A steel gear ring hangs on the neck of a fixed flange and turns on it. Provide the bearing between them.

Going down from the flange's underside: the neck is 149.85 mm in diameter, and a circlip's upper face is at 25 mm. The ring occupies 2 to 22 mm and has a 160 mm bore. A thin shelf is screwed under it, with a 184 mm hole.

The ring and what hangs on it weigh 16 kg. It turns up to 130 degrees each way at about 20 degrees a second, and its angle is measured, so sideways play should stay near 0.1 mm. No regular greasing; some damp. We'll order 60 a year.

The load is light and slow, so a plain bush does; a rolling bearing of 150 mm bore would be costly for 16 kg. Phosphor bronze runs on steel with little grease and stands damp.

It is turned from hollow bar, with seat and bore in one chucking so that they run true. The outside is 160.06 mm, a press fit in the ring. Pressing closes the 150.02 mm bore by about 0.06 mm, which leaves 0.11 mm of play on the neck.

A collar of 176 mm under the ring rests on the circlip and carries the weight. It passes through the shelf's hole with 4 mm to spare all round. The bush is 24.8 mm long, so it floats by 0.2 mm between circlip and flange, and the ring itself touches neither.

CAD program (CadQuery, mm):

```python
"""Ring bush. z = 0 is the ring's underside, 22 mm below the flange's, and z points up.

NECK_Z (the neck's lower end), FLANGE_Z and RING_Z (the undersides of flange and ring) are heights above the floor.
"""

import cadquery as cq

NECK_Z = 392
NECK_D = 150
FLANGE_Z = 430
RING_Z = 408
RING_BORE = 160
RING_COLLAR = 176
LEAD_IN = 1

CLIP_Z = 9
CLIP_T = 4
BUSH_LOW, BUSH_HIGH = NECK_Z + CLIP_Z + CLIP_T - RING_Z + 0.05, FLANGE_Z - RING_Z - 0.15

result = (
    cq.Workplane("XY", origin=(0, 0, BUSH_LOW))
    .circle(RING_COLLAR / 2)
    .extrude(-BUSH_LOW)
    .faces(">Z")
    .workplane()
    .circle((RING_BORE + 0.06) / 2)
    .extrude(BUSH_HIGH)
    .faces(">Z")
    .workplane()
    .hole(NECK_D + 0.02)
    .faces("<Z")
    .edges()
    .chamfer(0.5)
    .faces(">Z")
    .edges(cq.selectors.RadiusNthSelector(0))
    .chamfer(0.5)
    .faces(">Z")
    .edges(cq.selectors.RadiusNthSelector(-1))
    .chamfer(LEAD_IN)
)
```
